Two folding blades of a 1.575 m drone rotor hang on this piece, which sits on the motor's rotating bell. Along the shaft from the motor's seat, the bell's face is at 62 mm with M6 threads on a 35 mm square, the shaft's end, 17.01 mm across, reaches 66 and holds an M8 screw with a 23 mm washer, and the blade pivots stand 50 mm to each side: shoulder screws 10 mm across with M8 ends, whose shoulders begin at 75; the blades' washers, 42 mm across and 1 thick, lie at 79 under roots 48 mm wide, and a plate that ties the pivots' upper ends lies at 97.1. The fan cover on the bell has a 76 mm opening in its middle and a 26 mm one under each pivot; its top is at 63 there, and climbs to 72 from about 72 mm off the shaft's axis. At 2,080 rpm each blade pulls outward with about 5.2 kN and lifts 240 N, folded blades must stop just past parallel, and 16,000 are needed a year.

A failure here throws a blade, so I forge it in 6061-T6, with sound metal along the bar, and mill only the seats.

The bar's round ends are 43 mm across and 6.5 thick under the blade roots, so each 42 mm washer is backed to its rim and can take the root's bending. Below each pivot a boss runs down to 62 mm and gives the M8 thread about 10 mm of grip. The shoulder sits 4 mm deep in a close-fitting seat, which keeps shear off the thread. If hub and upper plate share the pull, the seat sees 2,600 / (10 x 4) = 65 MPa.

A pillar about 50 mm square rises between the roots to 97.1 mm. It carries the upper plate, and its flanks stop the folded blades. The M6 screws pass through its corners.

Inside the pillar a well leads down to a 5 mm web, reamed to 17.03 mm, which centres the hub on the shaft. The M8 holds it there even with the blades off.

Where bar, pillar and bosses meet, sharp inside corners won't do: a die can't fill them soundly, and cracks would start where the bar meets the pillar. So the forging has 3 mm radii where the pillar meets the bar's top and underside, round the bosses and at the well's foot. Round the pillar the bar widens to 58 mm, which costs about 12 g: its sides then pass the pillar without a corner, and the radii have a ledge to run out on. Above the bar, the cutter that mills the seats runs up to the pillar and leaves only a 1 mm radius there, because the folded roots pass just above it, from 80 mm up; 3 mm would climb to 81.8.

The part in CadQuery (millimetres):

```python
"""Propeller hub. Forged bar under the blade roots, centred on the motor's shaft; its pillar carries the clamp and stops the folded blades."""

import math
import cadquery as cq

BOTH = (1, -1)
STOCK = 1  # left on forged and cast faces that are machined
FORGE_DRAFT = 3


def polar(r, angle):
    return r * math.cos(math.radians(angle)), r * math.sin(math.radians(angle))


BEARING_BORE = 17
BELL_TOP = 62  # the bell's face, on which the pillar stands
SHAFT_TOP = 66
PROP_BOLT = 17.5  # four M6 on a square of twice this
PIVOT_R = 50
WASHER_T = 1
SPRING_GAP = 1.1
ROOT_BUSH_L = 16
HUB_SEAT_Z = 79
HUB_PARTING = 75
HUB_PILLAR = (50, 50)
HUB_BORE = 36
HUB_RADIUS, SEAT_RADIUS = 3, 1  # inside corners as forged, and beside the milled seats, where the folded roots pass
HUB_WAIST = 11.5  # the bar's corners round the pillar's; the ledge between them has room for the radii
HUB_WEB_Z = SHAFT_TOP + 1
SHOULDER_SEAT = 10.02
SHOULDER_Z = HUB_SEAT_Z - 4
CLAMP_Z = HUB_SEAT_Z + WASHER_T + ROOT_BUSH_L + SPRING_GAP
PIVOTS = [(side * PIVOT_R, 0) for side in BOTH]


def belt(*wheels):
    """The sketch inside a belt that runs anticlockwise round circles (x, y, radius)."""
    ways = [math.degrees(math.atan2(b[1] - a[1], b[0] - a[0]) - math.acos((a[2] - b[2]) / math.dist(a[:2], b[:2])))
            for a, b in zip(wheels, wheels[1:] + wheels[:1])]
    runs = []
    for k, (x, y, r) in enumerate(wheels):
        wrap = (ways[k] - ways[k - 1]) % 360
        turns = [polar(r, ways[k - 1] + wrap * f) for f in (0, 0.5, 1)]
        runs.append([(x + dx, y + dy) for dx, dy in turns])
    sketch = cq.Sketch()
    for run, following in zip(runs, runs[1:] + runs[:1]):
        sketch = sketch.arc(*run).segment(run[-1], following[0])
    return sketch.assemble()


def level(z):
    return cq.Workplane("XY", origin=(0, 0, z))


def parted(sketch, z0, parting, z1, draft):
    """An extrusion that is widest at its parting and drafted both ways."""
    lower = level(parting).placeSketch(sketch).extrude(z0 - parting, taper=draft)
    upper = level(parting).placeSketch(sketch).extrude(z1 - parting, taper=draft)
    return lower.union(upper)


def inside_corners(z):
    """The edges where the pillar and the feet meet the bar's face at this height."""
    return cq.selectors.BoxSelector((-61, -26, z - 0.4), (61, 26, z + 0.4), boundingbox=True)


bar = parted(belt((PIVOT_R, 0, 21.5), (PROP_BOLT, PROP_BOLT, HUB_WAIST), (-PROP_BOLT, PROP_BOLT, HUB_WAIST),
                  (-PIVOT_R, 0, 21.5), (-PROP_BOLT, -PROP_BOLT, HUB_WAIST), (PROP_BOLT, -PROP_BOLT, HUB_WAIST)),
             72.5, HUB_PARTING, HUB_SEAT_Z, 5)
pillar = parted(cq.Sketch().rect(HUB_PILLAR[0] + 1, HUB_PILLAR[1] + 1).vertices().fillet(8),
                BELL_TOP, HUB_PARTING, CLAMP_Z, FORGE_DRAFT)
feet = level(HUB_PARTING).pushPoints(PIVOTS).circle(10).extrude(BELL_TOP - HUB_PARTING, taper=7)

hub_well = (
    level(CLAMP_Z + STOCK)
    .circle((HUB_BORE + 1) / 2)
    .extrude(HUB_WEB_Z - CLAMP_Z, taper=5)
    .faces("<Z")
    .edges()
    .fillet(HUB_RADIUS)
)

hub = (
    bar.union(pillar)
    .union(feet)
    .edges(inside_corners(72.5))  # on the bar's underside, then on its top
    .fillet(HUB_RADIUS)
    .edges(inside_corners(HUB_SEAT_Z))
    .fillet(SEAT_RADIUS)
    .cut(hub_well)
)

# propeller bolts, threaded pivots with their shoulder seats, and the bearing's bore
hub = hub.copyWorkplane(level(CLAMP_Z)).rarray(2 * PROP_BOLT, 2 * PROP_BOLT, 2, 2).hole(6.6)
hub = hub.copyWorkplane(level(HUB_SEAT_Z)).pushPoints(PIVOTS).cboreHole(8, SHOULDER_SEAT, HUB_SEAT_Z - SHOULDER_Z)
hub = hub.copyWorkplane(level(HUB_WEB_Z + STOCK)).pushPoints([(0, 0)]).cboreHole(BEARING_BORE + 0.03, 25, STOCK)

result = hub
```
